Half of the housing in the middle of a driven bus axle. Two halves meet on a plane across the gears.

Datum: axle axis, on the joint plane; x forward, z outward.
- Shafts at x = 0, 128 and 224. Bearing outer rings: 80 mm at x = 0, from z = 75 to 95; 62 mm at the others, ending at z = 93.
- Gears to clear: 205 mm diameter at x = 0, to z = 23; 146 mm at x = 128, z = 38 to 68.
- Outer face at z = 100. It takes the axle tube's flange with ten M12 on a 136 mm circle, and at each other shaft a cover, or the motor, with four M8 at ±28 mm.
- Loads: 6.7 kN m of axle bending in a bump; 32 kN tangential and 12 kN axial at the large gear.
- Splash oil, filled, vented, checked and drained. Nothing lower than 165 mm under the axis.
- 200 halves a year.

A closed, oil-tight shape with heavy bosses and thin walls is a casting, and 200 a year suits sand. The alloy is A356. The holes are placed so that one pattern serves both halves: the two M12 plug holes are filler and breather on one side, and level and drain when the half is turned over.

Walls are 8 mm with 2° draft, following a tangent outline round the gears. The large gear clears by nearly 10 mm, the other by 6.5. The end wall is 25 mm thick, enough for the 20 mm bearing, a shim and a spigot, and two diameters of M12 thread. Bending loads the worst M12 with 2 × 6.7 × 10⁶ / (10 × 68) = 20 kN.

The joint flange is 12 mm thick, with ten M8 bolts and two dowels. Four tapered ribs up the outside feed it with metal as the casting freezes. The joint face and seats are machined.

The flange meets the wall and the ribs in a 4 mm radius. In a sharp inside corner the casting could tear as it cools and crack under the axle's bending. The M8 nuts leave 5 mm for it. The ribs' own roots have 8 mm, so that the smaller radius can run round them.

The model, in CadQuery:

```python
"""Gear case."""

import math
import cadquery as cq

SIDES = (-1, 1)
MODULE = 2.5
TEETH = (19, 53, 21, 75)
LAYSHAFT_X = (TEETH[2] + TEETH[3]) * MODULE * 16 / 15 / 2
MOTOR_X = LAYSHAFT_X + (TEETH[0] + TEETH[1]) * MODULE * 16 / 15 / 2
CASE_R, CASE_WALL, CASE_DEPTH, CASE_Z, CASE_FLANGE, CASE_DRAFT, CASE_STOCK = (121, 67), 8, 75, 100, 12, 2, 4
CASE_BOLTS = [(x, s * y) for x, y in ((-117, 66), (-20, 133), (85, 117), (170, 95), (270, 66)) for s in SIDES]
CASE_DOWELS, CASE_PLUGS = [(128, -106), (128, 106)], [(72, 66), (0, 96)]  # right half: filler and breather; left half, turned over: level and drain
FEED_RIBS, FEED_RIB_R = [(x, s * y) for x, y in ((-58, 101), (199, 71)) for s in SIDES], 20  # they feed the flange from the thick side as the casting freezes
COVER_BOLTS = [(x * 28, y * 28) for x in SIDES for y in SIDES]
FLANGE_CIRCLE = 68
FLANGE_SCREWS = 10


def circle_of(radius, count, first=0):
    return [(radius * math.cos(a), radius * math.sin(a)) for a in (math.radians(first + 360 * k / count) for k in range(count))]


def case_outline(grow):
    a, b = (r + grow for r in CASE_R)
    lean = (a - b) / MOTOR_X
    (p, q), (r, s) = ([(x + radius * lean, side * radius * math.sqrt(1 - lean ** 2)) for side in SIDES] for x, radius in ((0, a), (MOTOR_X, b)))
    return (
        cq.Workplane("XY")
        .moveTo(*q)
        .threePointArc((-a, 0), p)
        .lineTo(*r)
        .threePointArc((MOTOR_X + b, 0), s)
        .close()
    )


def case_room():
    return case_outline(-CASE_WALL).extrude(CASE_DEPTH, taper=CASE_DRAFT).faces(">Z").edges().fillet(4)


def case_body():
    height = CASE_Z + CASE_STOCK
    body = case_outline(0).extrude(height, taper=CASE_DRAFT)
    rib = cq.Solid.makeCone(FEED_RIB_R, FEED_RIB_R - height * math.tan(math.radians(CASE_DRAFT)), height)
    for x, y in FEED_RIBS:
        # the cone's seam is turned inwards, into the wall
        body = body.union(cq.Workplane(obj=rib.moved(cq.Location((x, y, 0), (0, 0, 1), math.copysign(90, -y)))))

    def rib_corner(edge):
        c = edge.Center()
        return edge.BoundingBox().zlen > height / 2 and any(math.hypot(c.x - x, c.y - y) < FEED_RIB_R for x, y in FEED_RIBS)

    body = body.edges().filter(rib_corner).fillet(CASE_WALL)  # wide enough for the flange's corner to run round
    body = body.faces(">Z").edges().fillet(12)
    body = body.union(case_outline(23).extrude(CASE_FLANGE, taper=CASE_DRAFT))
    flange_top = body.faces("|Z").faces(">Z[-2]").val()
    body = body.newObject(flange_top.innerWires()[0].Edges()).fillet(CASE_WALL / 2)  # the flange's corner with wall and ribs
    return body.cut(cq.Workplane("XY", origin=(0, 0, CASE_Z)).box(1000, 1000, 50, centered=(True, True, False)))


def flange_screws():
    return circle_of(FLANGE_CIRCLE, FLANGE_SCREWS, 180 / FLANGE_SCREWS)


covers = [(x + u, v) for x in (LAYSHAFT_X, MOTOR_X) for u, v in COVER_BOLTS]

result = (
    case_body()
    .cut(case_room())
    .copyWorkplane(cq.Workplane("XY", origin=(0, 0, CASE_Z)))
    .pushPoints([(0, 0)]).hole(80)
    .pushPoints([(LAYSHAFT_X, 0), (MOTOR_X, 0)]).hole(62)
    .pushPoints(CASE_BOLTS).hole(9)
    .pushPoints(CASE_DOWELS).hole(6)
    .pushPoints(covers).hole(8)
    .pushPoints(flange_screws() + CASE_PLUGS).hole(12)
)
```
